- Pushes a microplate or rack against fixed stop pins on a moving deck, from the side opposite the pins.
- Datum: the labware's edge when it rests on the pins, at deck level.
- A foam pad does the pushing: 32 long, 6 high, 4.4 deep, with a ramp at the top. It is glued to this part and stands 0.8 past the datum when free.
- If the foam gives way, the labware may shift by 0.6 at most.
- Screws: two M3 come up through the deck, 34 apart and 7.4 behind the datum, and reach 4 above it.
- Room: 13 behind the datum, where the next station begins.
- Load: 1 kg of labware at 2 m/s², so 2 N, and knocks from loading.
- 900 a year, exposed to spills.

Foam alone would let labware wander, so the part gives it a solid backing face 0.6 behind the labware's edge. That face is the limit when the pad is overpowered.

The body is a small milled bar of 6061, 46 × 10 × 7.5, which ends 10.6 behind the datum and clears the next station. A recess in the front, 36.5 long, 3 deep and open at the top, holds the pad. It leaves a 1 mm floor under the foam and 0.5 above it. With 3 of its 4.4 mm sunk in, the pad stands 1.4 proud and is squeezed by 0.8 in use.

Both M3 threads are blind and open downwards, 4.8 deep, so no screw head collects liquid on top. They lie 6.8 behind the face, with 2.3 mm of metal to the recess. Anodising covers the surface.

CAD program (CadQuery, mm):

```python
"""Ledge. Origin on its inner face. The pad in its recess pushes the labware against the stop pins."""

import cadquery as cq


def pairs(u, *levels):
    """Spots to the left and to the right of the middle."""
    return [(side * u, v) for side in (-1, 1) for v in levels]


PITCH = {2.5: 0.45, 3: 0.5, 4: 0.7, 5: 0.8, 6: 1, 8: 1.25}
LEDGE_L = 46
LEDGE_W = 10
LEDGE_H = 7.5
LEDGE_HOLES = pairs(17, -6.8)
PAD_L = 32
PAD_SEAT = 3
PAD_T = 6


def drilled(spots, d, depth):
    return cq.Workplane("XY").pushPoints(spots).circle(d / 2).extrude(depth)


def tapped(spots, size, depth):
    return drilled(spots, size, depth).union(drilled(spots, size - PITCH[size], depth + 2 * PITCH[size]))


pocket = (
    cq.Workplane("XY", origin=(0, 0, LEDGE_H))
    .rect(PAD_L + 4.5, 2 * PAD_SEAT)
    .extrude(-(PAD_T + 0.5))
    .edges("|Z")
    .fillet(2.2)
)

ledge = (
    cq.Workplane("XY")
    .box(LEDGE_L, LEDGE_W, LEDGE_H, centered=(True, False, False))
    .translate((0, -LEDGE_W, 0))
    .cut(pocket)
    .cut(tapped(LEDGE_HOLES, 3, 4.8))
)

result = ledge
```
